A wheel arm's gear case needs its lid, 100,000 a year, to keep grease in and dust out and to hold the shafts' outer ends. With the axle as origin and the case's rim as height 0, 2 mm pins at (-16.1, -6.5), (-22.9, -19.3) and (-33.3, -25.3) stand 1 mm proud, the axle's 3 mm tip stands 0.8 mm proud, turns at 95 rpm and pushes sideways with up to 25 N at stall, and its gear ends at -1.2; the other gears end at -0.6, the middle one with a moulding stub on a 3.7 mm radius. The case has 1.6 mm walls whose outside follows arcs of 20 mm round the axle, 15.3, 11.6 and 10.2 mm round the three pins in turn and 13.9 mm round the motor at (-42.8, -22.2), and three 4.8 mm screw posts, flush with the rim, at (5.7, ±15.7) and (-53.1, -19.5); beside the motor the arm's pivot barrel, 7.2 mm thick at (-45.5, -39.5), rises 3.4 mm above the rim; a fixed wall passes 3.5 mm above the rim.

The axle's tip runs straight in this cover, so the material must be a bearing as well as a lid. PA6 does both: at stall, 25 N on 3 x 1.1 mm of contact is 7.6 MPa, and the surface speed is only 15 mm/s.

The plate follows the case's outline and is 2 mm thick. Beside the pivot barrel that alone is too wide: the motor's and the barrel's centres lie 17.47 mm apart, but the radii add up to 13.9 + 3.6 = 17.5 mm, an overlap of 0.03 mm. So a hollow of 3.9 mm radius round the barrel's centre cuts the plate's edge back by 0.33 mm there. It leaves a gap of 0.3 mm, and the plate still covers 1.27 mm of the case's 1.6 mm wall. On its inside a 0.4 mm step laps into the case with 0.15 mm of clearance; it locates the cover and makes a longer path for grease. The same step comes to 0.2 mm from the gears and limits their end play. Blind holes of 2.06 mm take the pins, so nothing else has to retain them. But they end only 0.05 mm beyond a 12 mm pin, and a stock dowel pin of that length may be 0.5 mm too long, which would hold the cover 0.45 mm off the rim. So the gear train's designer is asked to order the pins at 11.8 ± 0.1 mm, and the holes keep their depth: the longest pin then has 0.15 mm to spare, and the shortest still enters by 1.1 mm. A boss round the axle's hole reaches 0.9 mm below the rim and keeps the axle gear in place.

A ring groove on a 3.7 mm radius clears the middle gear's stub. The screw heads sink 1 mm, which leaves them clear of the fixed wall. The edge is rounded and leans 5 degrees.

The model, in CadQuery:

```python
"""Right arm cover. The origin is on the axle, 13 mm below the case's rim."""

import math
import cadquery as cq

DRAFT = 1.0
THIN = 1.6
LEAD_IN = 0.3
SMALL_CLEAR = 2.5
MOTOR_PINION = (0.5, 12)
FIRST_GEAR = ((0.5, 28), (0.5, 14))
SECOND_GEAR = ((0.5, 34), (0.5, 14))
THIRD_GEAR = ((0.5, 44), (0.6, 14))
AXLE_GEAR = (0.6, 44)
GEAR_FACE = 3.5
GEAR_L = 8.1
GEAR_PIN_D = 2
GEAR_PIN_L = 12  # sets the holes' depth; the pins themselves are to be 11.8 +- 0.1
GEAR_PLAY = 0.2
GATE_R = 3.7
PIN_FOOT, GEAR_LOW, CASE_RIM, CASE_TOP = 2, 4.3, 13, 15
GEAR_HIGH = GEAR_LOW + GEAR_L


def toward(start, length, angle):
    return start[0] + length * math.cos(math.radians(angle)), start[1] + length * math.sin(math.radians(angle))


def tan(angle):
    return math.tan(math.radians(angle))


def train(stages):
    """Centre of each shaft from the output back to the motor; a stage is (wheel, pinion, direction)."""
    shafts = [(0, 0)]
    for (module, wheel), (_, pinion), angle in stages:
        shafts.append(toward(shafts[-1], module * (wheel + pinion) / 2, angle))
    return shafts


WHEEL_STAGES = [(AXLE_GEAR, THIRD_GEAR[1], 202), (THIRD_GEAR[0], SECOND_GEAR[1], 242), (SECOND_GEAR[0], FIRST_GEAR[1], 210), (FIRST_GEAR[0], MOTOR_PINION, 162)]
WHEEL_TRAIN = train(WHEEL_STAGES)  # 56 : 1
ARM_END_R = 20
ARM_LOBE_R = 15.3
SLEEVE_R = 13.9
WHEEL_MOTOR_AT = WHEEL_TRAIN[-1]
COVER_SCREWS = [toward((0, 0), 16.7, 70), toward((0, 0), 16.7, -70), toward(WHEEL_MOTOR_AT, 10.6, 165)]
AXLE_TIP_D = 3
PIVOT = (-45.5, -39.5)
BARREL_D = 7.2  # the arm's pivot barrel, above the rim
BARREL_GAP = 0.3


def belt(circles, z):
    """The outline at height z that a band takes round circles (centre, radius), listed anticlockwise."""
    pairs = list(zip(circles, circles[1:] + circles[:1]))
    normals = [math.degrees(math.atan2(b[1] - a[1], b[0] - a[0]) - math.acos((ra - rb) / math.dist(a, b))) for (a, ra), (b, rb) in pairs]
    outline = cq.Workplane("XY", origin=(0, 0, z)).moveTo(*toward(*circles[0], normals[-1]))
    for k, ((a, ra), (b, rb)) in enumerate(pairs):
        sweep = (normals[k] - normals[k - 1]) % 360
        outline = outline.threePointArc(toward(a, ra, normals[k - 1] + sweep / 2), toward(a, ra, normals[k]))
        outline = outline.lineTo(*toward(b, rb, normals[k]))
    return outline.close()


def turn(profile, at=(0, 0)):
    """Revolves a profile of (radius, height) about a place."""
    return cq.Workplane("XZ", origin=(*at, 0)).polyline(profile).close().revolve(360, (0, 0, 0), (0, 1, 0))


def pin_hole(at, d, z0, z1):
    """A hole from its mouth at z0, which has a lead-in, up to z1."""
    return turn([(0, z0), (d / 2 + LEAD_IN, z0), (d / 2, z0 + LEAD_IN), (d / 2, z1), (0, z1)], at)


AXLE_GEAR_S = (GEAR_LOW + GEAR_FACE + 0.5, GEAR_LOW + 2 * GEAR_FACE + 0.5)


def arm_shape(grow, z0, z1, draft=0.0, blend=0.0):
    """The gear case of the arm: a round end at the axle, a lobe for the third gear, a tail to the motor; blend rounds its edge at z1."""
    axle, third, second, first, motor = WHEEL_TRAIN
    tail = [(axle, 12), (motor, SLEEVE_R), (first, 10.2), (second, 11.6)]
    outlines = [belt([(at, r + grow) for at, r in tail], z0)]
    for at, r in ((axle, ARM_END_R), (third, ARM_LOBE_R)):
        outlines.append(cq.Workplane("XY", origin=(*at, z0)).circle(r + grow))
    bodies = [outline.extrude(z1 - z0, taper=draft) for outline in outlines]
    if blend:
        bodies = [body.faces(">Z").edges().fillet(blend) for body in bodies]
    return bodies[0].union(bodies[1]).union(bodies[2])


def make_right_arm_cover():
    cover = arm_shape(0, CASE_RIM, CASE_TOP, 5, blend=0.8)

    # hollow that clears the pivot barrel; it leans like the edge
    barrel_r = BARREL_D / 2 + BARREL_GAP
    cover = cover.cut(turn([(0, CASE_RIM), (barrel_r, CASE_RIM), (barrel_r + (CASE_TOP - CASE_RIM) * tan(5), CASE_TOP), (0, CASE_TOP)], PIVOT))

    # spigot that laps into the case
    spigot_z = GEAR_HIGH + GEAR_PLAY
    cover = cover.union(arm_shape(-THIN - 0.15, spigot_z, CASE_RIM))
    cover = cover.cut(cq.Workplane("XY", origin=(0, 0, GEAR_HIGH)).pushPoints(COVER_SCREWS).circle(5 / 2).extrude(CASE_RIM - GEAR_HIGH))

    # a groove clears the gate of the flipped gear, whose back faces the cover
    groove = turn([(GATE_R - 1.2, GEAR_HIGH), (GATE_R + 1.2, GEAR_HIGH), (GATE_R + 1.1, CASE_TOP - THIN), (GATE_R - 1.1, CASE_TOP - THIN)], WHEEL_TRAIN[2])
    cover = cover.cut(groove.faces(">Z").edges().fillet(0.3))

    # holes that take the pins' other ends
    pin_top = PIN_FOOT + GEAR_PIN_L + 0.05
    for at in WHEEL_TRAIN[1:-1]:
        cover = cover.cut(pin_hole(at, GEAR_PIN_D + 0.06, spigot_z, pin_top))

    # boss and hole for the axle's tip
    boss_z = AXLE_GEAR_S[1] + 0.3
    cover = cover.union(turn([(0, boss_z), (7 / 2 - (CASE_RIM - boss_z) * tan(DRAFT), boss_z), (7 / 2, CASE_RIM), (0, CASE_RIM)]))
    cover = cover.cut(pin_hole((0, 0), AXLE_TIP_D + 0.12, boss_z, pin_top))

    return (
        cover.copyWorkplane(cq.Workplane("XY", origin=(0, 0, CASE_TOP)))
        .pushPoints(COVER_SCREWS)
        .cboreHole(SMALL_CLEAR, 4.4, 1)
    )


result = make_right_arm_cover()
```
